Dust and splashes must stay out of a 29 mm wide slot along the top of a linear actuator, while a carriage on a keel travels 304.8 mm through it. This part closes the slot: it lies on flat lips that reach 19.5 mm either side of the middle, with magnet strips in them at ±17 mm, and is clamped in a head at each end, the clamps starting 2.25 mm before and 1 mm beyond the 452 mm body. Inside the carriage it must pass, lifted by two ramps, over a web 71 mm long and 4.7 mm above the lips and under a sliding face 6.2 mm above them, and be back down at wipers, whose edges stand 0.5 mm above the lips, 68 mm from the carriage's middle. This comes within 73.6 mm of either body end in its stroke, and within 73 mm where the carriage meets its stops; 1,000 a year, each good for tens of thousands of strokes.

The slot must open only where the carriage is, so the cover is a thin spring strip that rises in a travelling hump and falls back flat. Stainless 301 resists splashes, and the magnets can hold it in its hard-rolled state.

At 38 mm wide it laps each lip by 4.5 mm. It is 0.2 mm thick, cut flat; all its bends are elastic.

The hump rises 6 mm on a 9.5° slope, with a 70 mm radius at its foot and 160 mm at its crest. Within the stroke, the tightest bend costs 193,000 × 0.1 / 70 = 276 MPa, far below the yield of spring strip, which suits many strokes.

The foot lies 74.5 mm from the carriage's middle, since the strip springs up 0.3 mm against each wiper's edge; it thus stands slightly off the lips for 6.5 mm outside the wiper. At the far end of travel the clamp starts 74.6 mm away, so gentler curves would run into it. At the stop, 0.6 mm further on, the clamp does hold down the foot's last 0.5 mm. One arc from there to the wiper, 6 mm away, has a radius of 6² / (2 × 0.3) = 60 mm and costs 322 MPa, which the strip also bears. The strip ends inside the heads, 480 mm apart.

CAD program (build123d, mm):

```python
"""Band. Spring strip, which the carriage's ramps lift, its liner holds level and its wipers lay down again.

Drawn in place, with the carriage at the far, idle end of its stroke. x counts from the body's drive end, y from the slot's middle
and z from the actuator's screw axis, 35.3 mm below the top of the lips.
"""

import math
from build123d import *

STROKE = 304.8
BODY_L = 452
CARRIAGE_X = (BODY_L + STROKE) / 2  # the carriage's middle, at the idle end of the stroke
LIP_TOP = 35.3
CARRIAGE_L = 114
PANEL_Z = 42
LINER_T = 0.5
CAP_T = 6.5
CAP_FOOT = 4.5
WIPER_LIFT = 0.3
BAND_W, BAND_T = 38, 0.2
FOOT_R, CREST_R, BAND_SLOPE = 70, 160, 9.5
BAND_TOP = LIP_TOP + BAND_T
BAND_LIFT = PANEL_Z - LINER_T - BAND_TOP
BAND_RUN = (BAND_LIFT - (FOOT_R + CREST_R) * (1 - math.cos(math.radians(BAND_SLOPE)))) / math.sin(math.radians(BAND_SLOPE))
HUMP_FOOT = CARRIAGE_L / 2 + CAP_T + CAP_FOOT + math.sqrt(2 * FOOT_R * WIPER_LIFT)
HUMP_CREST = HUMP_FOOT - (FOOT_R + CREST_R) * math.sin(math.radians(BAND_SLOPE)) - BAND_RUN * math.cos(math.radians(BAND_SLOPE))
DRIVE_HEAD_T = 16.5
IDLE_HEAD_T = 14
BAND_XS = (1.5 - DRIVE_HEAD_T, BODY_L + IDLE_HEAD_T - 1)

middle = LIP_TOP + BAND_T / 2
with BuildPart() as band:
    with BuildSketch(Plane.XZ):
        for edge in (-BAND_T / 2, BAND_T / 2):
            with BuildLine():
                lead = Line((BAND_XS[0], middle + edge), (CARRIAGE_X - HUMP_FOOT, middle + edge))
                foot = JernArc(lead @ 1, lead % 1, FOOT_R - edge, BAND_SLOPE)
                climb = PolarLine(foot @ 1, BAND_RUN, BAND_SLOPE)
                rise = JernArc(climb @ 1, climb % 1, CREST_R + edge, -BAND_SLOPE)
                crest = Line(rise @ 1, rise @ 1 + (2 * HUMP_CREST, 0))
                fall = JernArc(crest @ 1, crest % 1, CREST_R + edge, -BAND_SLOPE)
                drop = PolarLine(fall @ 1, BAND_RUN, -BAND_SLOPE)
                landing = JernArc(drop @ 1, drop % 1, FOOT_R - edge, BAND_SLOPE)
                Line(landing @ 1, (BAND_XS[1], middle + edge))
        with BuildLine():
            for x in BAND_XS:
                Line((x, LIP_TOP), (x, BAND_TOP))
        make_face()
    extrude(amount=BAND_W / 2, both=True)

result = band.part
```
